In a drone's rotor motor, two ball bearings sit on one 15 mm shaft with their inner rings 28 mm apart. Something has to hold that distance while the shaft nut clamps the whole stack.

The nut is M10, tightened to 15 N m. The inner rings measure 20.4 and 19.2 mm over their shoulders; nothing may touch the seals or outer rings beyond. The housing around the gap is bored 28 mm. The part turns with the shaft, up to 2,100 rpm under load, and runs warm for hours.

800 a year.

A nut at 15 N m pulls about 15 / (0.2 × 0.010) = 7.5 kN, and all of it passes through this ring.

The outside is 19 mm, just inside the smaller ring's 19.2 mm shoulder, so it bears on both inner rings and on nothing else. The bore is 15.1 mm: it slides over the shaft, and the bearings do the centring. That leaves 104 mm² of section and 72 MPa, which 6061-T6 carries easily, so steel would only add weight.

It is turned and bored from tube, parted off, then faced to 28 mm. The end faces are what matter: if they are not parallel, the nut bends the shaft. Tumbling takes off the burrs that would keep a ring from seating.

The part in CadQuery (millimetres):

```python
"""Bearing spacer."""

import cadquery as cq

BEARING, BEARING_Z = (15, 32, 9), 88  # 6002, held both ways: it takes the thrust, upright or inverted
TAIL = (15, 28, 7)
TAIL_Z = 53

SPACER = (19, BEARING[0] + 0.1, BEARING_Z - TAIL_Z - TAIL[2])  # outside, bore, length; between the inner rings

spacer = (
    cq.Workplane("XY")
    .circle(SPACER[0] / 2)
    .circle(SPACER[1] / 2)
    .extrude(SPACER[2])
)

result = spacer
```
